- Fixed plate on the front of a switch cover, under the handle. It ends the handle's swing both ways and lets a padlock hold it at OFF.
- Datum: shaft axis and the cover's front face.
- Bush: 20 mm through the plate, with a 3 mm thick flange on top. The handle's underside runs 6.2 above the cover.
- Handle: 3 mm thick. Its tail hangs below the shaft, 25 wide, with straight sides from 27 to 58 out. It must stop 30° each side of straight down; OFF is to the left, seen from the front.
- Padlock: the tail ends in an upright tab, outer face 65 from the shaft, with an 8 mm hole pointing at the shaft, 23.2 above the cover. The shackle is 7 mm.
- Load: 18 N m from a hard pull on the handle, against either stop.
- Nothing may stand more than 58 above the cover.
- Dusty shops, 40 °C. 2,000 a year, one per unit.

Both stops and the padlock tab have to keep their places relative to the shaft, so they are folded from one plate located on the bush by a 20.3 mm hole. Plate and bush flange are 3 mm each, which leaves the handle 0.2 mm of clearance.

Two ears stand parallel to the tail at the ends of its swing, 28 to 58 mm from the shaft, so it lands on a flat face and not on a corner. If it bears only at the inner end, the force is 18,000/28 = 643 N. Acting 4.7 mm above the plate, on only 10 mm of the 3 mm thick ear, that gives 201 MPa. The ears are 16 mm high. Their 3 mm inside bend ends just below the handle, which therefore meets the flat.

The padlock tab faces the handle's at OFF, 2.5 mm away, with an 8 mm hole in line. The shackle passes through both towards the shaft, across the handle's path.

S355 is laser-cut, bent and welded to the cover, then powder-coated.

The part in build123d (millimetres):

```python
"""Stop plate. Its ears stop the handle; its tab faces the handle's at OFF."""

from build123d import *

T, PLATE = 1.5, 3  # case sheet, mechanism plate
DEPTH = 165  # of the case, up to the cover's back
LEAN = 30
BUSH_D = 20
TAIL_W, TAIL_L, EAR, EAR_H = 25, 65, (28, 58), 16
HASP_H, HASP_GAP, PADLOCK_D, PADLOCK_H = 26, 2.5, 8, 17
HANDLE_Y = DEPTH + T + 2 * PLATE + 0.2


def to_duct(x, y, z, turn=0):
    """A place whose z points to -Y."""
    return Pos(x, y, z) * Rot(90, 0, 0) * Rot(0, 0, turn)


def bent(points, t, r=None):
    """Section of sheet along a centre line; r lists the inside radii if they aren't t."""
    with BuildSketch() as section:
        with BuildLine():
            FilletPolyline(*points, radius=[each + t / 2 for each in r] if r else 1.5 * t)
        trace(line_width=t)
    return section.sketch


def both_sides(half):
    """The points of a right half, followed by their mirror images."""
    return [*half, *[(-x, y) for x, y in reversed(half)]]


def outline(points, r=0):
    """A polygon with rounded corners."""
    with BuildSketch() as shape:
        Polygon(*points, align=None)
        if r:
            fillet(shape.vertices(), r)
    return shape.sketch


def hasp(start, reach, width, rise=0.0):
    """A tongue that ends in an upright padlock tab. The hole points at the shaft, across the handle's way."""
    with BuildPart() as tab:
        with BuildSketch(Plane.YZ):
            add(bent([(-start, PLATE / 2), (PLATE / 2 - reach, PLATE / 2), (PLATE / 2 - reach, rise + HASP_H)], PLATE))
        extrude(amount=width / 2, both=True)
        fillet(tab.edges().filter_by(Axis.Y).group_by(Axis.Z)[-1], 5)
        with Locations(to_duct(0, -reach, rise + PADLOCK_H)):
            Hole(PADLOCK_D / 2)
    return tab.part


ear = (TAIL_W + PLATE) / 2
edge = ear - 5
corners = [Vector(edge, y).rotate(Axis.Z, LEAN) for y in (0, -EAR[1])]
with BuildPart() as plate:
    with BuildSketch(Plane.XZ.rotated((0, 0, LEAN)).offset(EAR[0])):
        add(bent([(edge, PLATE / 2), (ear, PLATE / 2), (ear, EAR_H)], PLATE))
    extrude(amount=EAR[1] - EAR[0])
    fillet(plate.edges().group_by(Axis.Z)[-1].group_by(SortBy.LENGTH)[0], 3)
    mirror(about=Plane.YZ)
    with BuildSketch():
        add(outline(both_sides([(p.X, p.Y) for p in corners])))
        Circle(18)
    extrude(amount=PLATE)
    Hole(BUSH_D / 2 + 0.15)
    add(hasp(EAR[0], TAIL_L + HASP_GAP + PLATE, 2 * edge, HANDLE_Y - DEPTH - T), rotation=(0, 0, -LEAN))

result = plate.part
```
